Each track of a model excavator is a closed chain. One of its hinge pins must come out by hand, again and again, so that the owner can take the track off. Datum: the outer face of the link's fork on the side where the pin enters.
- Fork: two eyes, each 1.9 mm thick, with 2.0 mm holes, 14.8 mm over their outer faces.
- Between them the next link's bush, 10.6 mm long with a bore of 2.15 mm, turns on the pin.
- The pin is kept in by a bought E-clip, DIN 6799 size 1.5, 0.4 mm thick.
- Room: roller flanges pass 2.25 mm from the pin's axis, on both sides of the fork.
- Load: 49 N a fork eye at full drive, 130 N when a stone jams the chain.
- Runs dry in wet soil and sand.
- 600 a year.

A pin that comes out by hand can't be pressed in, so the shank is 1.97 mm and slips through the 2.0 mm eyes. A head at one end and the E-clip at the other keep it there. The head is 3.4 mm across, so the roller flanges pass it by 0.55 mm. A size 1.5 clip is wider, 4.25 mm when fitted, and they pass it by only 0.1 mm. Once the links' rails have worn that much, the flanges strike such a clip and can knock it off. So the pin is grooved for DIN 6799 size 1.2, and the lead engineer is asked to have that clip bought in place of the brief's, which would sit loose in this groove. Size 1.2 is meant for shafts of 1.4 to 2 mm and is 3.25 mm across, which leaves 0.6 mm.

The clip's groove starts at 14.95 mm, just 0.15 mm beyond the fork, so the pin hardly wanders. It is 0.4 mm wide, for a clip 0.3 mm thick, and 1.2 mm in diameter. It lies outside the fork, so the chain's pull never reaches this thinnest section. The chamfered tail, 16.2 mm from the head, helps the pin find the holes.

Wet soil would rust the pin into the link, hence stainless 304. It is turned from bar, since the groove needs a lathe anyway. A jam puts 130 / 3.05 = 43 MPa of shear on each section. Bending between eye and bush is worse, near 200 MPa, about where soft 304 yields. At full drive it is well under half of that. A bent pin would no longer come out by hand, so the bar is cold-drawn, with a yield strength of at least 350 MPa, over one and a half times the stress in a jam.

CAD program (CadQuery, mm):

```python
"""Master pin."""

import cadquery as cq

PIN_HEAD_D = 3.4
PIN_HEAD_H = 0.9
MASTER_L, MASTER_D, CLIP_GROOVE_D, CLIP_GROOVE_W, CLIP_AT = 16.2, 1.97, 1.2, 0.4, 14.95  # DIN 6799 1.2


def make_master_pin():
    """Turned from cold-drawn 304 with a yield strength of at least 350 MPa."""
    r, groove = MASTER_D / 2, CLIP_GROOVE_D / 2
    return (
        cq.Workplane("XZ")
        .moveTo(0, PIN_HEAD_H)
        .lineTo(PIN_HEAD_D / 2 - 0.5, PIN_HEAD_H)
        .tangentArcPoint((PIN_HEAD_D / 2, PIN_HEAD_H - 0.5), relative=False)
        .lineTo(PIN_HEAD_D / 2, 0)
        .lineTo(r, 0)
        .lineTo(r, -CLIP_AT)
        .lineTo(groove, -CLIP_AT)
        .lineTo(groove, -CLIP_AT - CLIP_GROOVE_W)
        .lineTo(r, -CLIP_AT - CLIP_GROOVE_W)
        .lineTo(r, 0.2 - MASTER_L)
        .lineTo(r - 0.2, -MASTER_L)
        .lineTo(0, -MASTER_L)
        .close()
        .revolve(360, (0, 0, 0), (0, 1, 0))
    )


result = make_master_pin()
```
